This bar guards the tail of a small tracked mower when it backs into a tree, and must stand a push of 1200 N at any point of its length, outdoors and wet. Measured from the machine's middle, the tail's flat outer face and the height of two M8 threads that sit behind that face 215 mm to either side, it rests on two upright plates, 6 mm thick and centred 267 mm out, each with a ledge 15 mm below the threads and 20 mm deep, and a thumb whose rear face stands 10.8 mm behind the tail; a 16 mm spacer tube with a 3 mm wall, welded into the bar's front wall, stands on the tail round each thread and takes the screw's clamping. The tracks run from 300 to 420 mm out, at least three quarters of their width must be covered, and 300 bars are needed a year.

The ledges are 20 mm deep, so a 20 × 30 mm rectangular tube with 2 mm walls, 30 mm upright, fills them and puts the screws at mid-height. It is S235, sawn to 810 mm, and is painted against rust once drilled and welded. Each end reaches 405 mm out and covers 105 of the track's 120 mm.

The worst push is at an end, 135 mm beyond the supporting plate: 1200 N × 135 mm = 162 N m. On a section modulus of about 1020 mm³ that is 159 MPa, below the 235 MPa yield.

The screw holes, 55 mm further in, are the weaker place. The near screw sits in 2 mm sheet, which gives, so the far screw may have to hold the bar alone, 485 mm from the plate. That leaves 162 N m × 430 / 485 = 144 N m at the near holes. With the welded spacer's walls counted across the front hole, the section modulus there is about 690 mm³ and the stress 209 MPa, still below yield. Without the weld it would be about 530 mm³ and 271 MPa, so the spacers must be welded in.

The two walls are drilled differently. The rear one has 9 mm holes for the M8 screws. The front one has 16.5 mm holes, so that the spacer passes through and bears on the inside of the rear wall. The screw then clamps one wall against the spacer and cannot crush the tube.

The model, in FreeCAD:

```python
"""Bumper. x runs to the machine's left from its middle, y to its rear from the bar's own middle, 20.8 mm behind the tail's face, and z up from the height of the M8 threads."""

import FreeCAD as App
import Part
from FreeCAD import Vector

SIDES = (-1, 1)  # right, left
TUBE_WALL = 2
TUBE_CORNER = 2
BAR_W, BAR_H = 20, 30  # the bar's depth and height
CLEAR = {3: 3.4, 4: 4.5, 5: 5.5, 6: 6.6, 8: 9, 10: 11, 12: 12.5}  # holes for screws
BUMPER_X = 405
BUMPER_BOLT_X = 215
BUMPER_SPACER_D = 16


def drills(holes):
    """Cutters for holes given as (mouth, direction, diameter, depth)."""
    return [Part.makeCylinder(d / 2, depth, Vector(*mouth), Vector(*way)) for mouth, way, d, depth in holes]


def rounded_bar(length, width, height, radius):
    """A bar along x, centred on the origin, with its long edges rounded."""
    bar = Part.makeBox(length, width, height, Vector(-length / 2, -width / 2, -height / 2))
    return bar.makeFillet(radius, [e for e in bar.Edges if abs(e.Length - length) < 1e-6])


BUMPER_HOLES = [((s * BUMPER_BOLT_X, way * BAR_W / 2, 0), (0, -way, 0), d, 3) for s in SIDES for way, d in ((1, CLEAR[8]), (-1, BUMPER_SPACER_D + 0.5))]
width = BAR_W
height = BAR_H
wall = TUBE_WALL
length = 2 * BUMPER_X
holes = BUMPER_HOLES

tube = rounded_bar(length, width, height, wall + TUBE_CORNER)
tube = tube.cut(rounded_bar(length, width - 2 * wall, height - 2 * wall, TUBE_CORNER))
tube = tube.cut(drills(holes))

result = tube
Part.show(result)
```
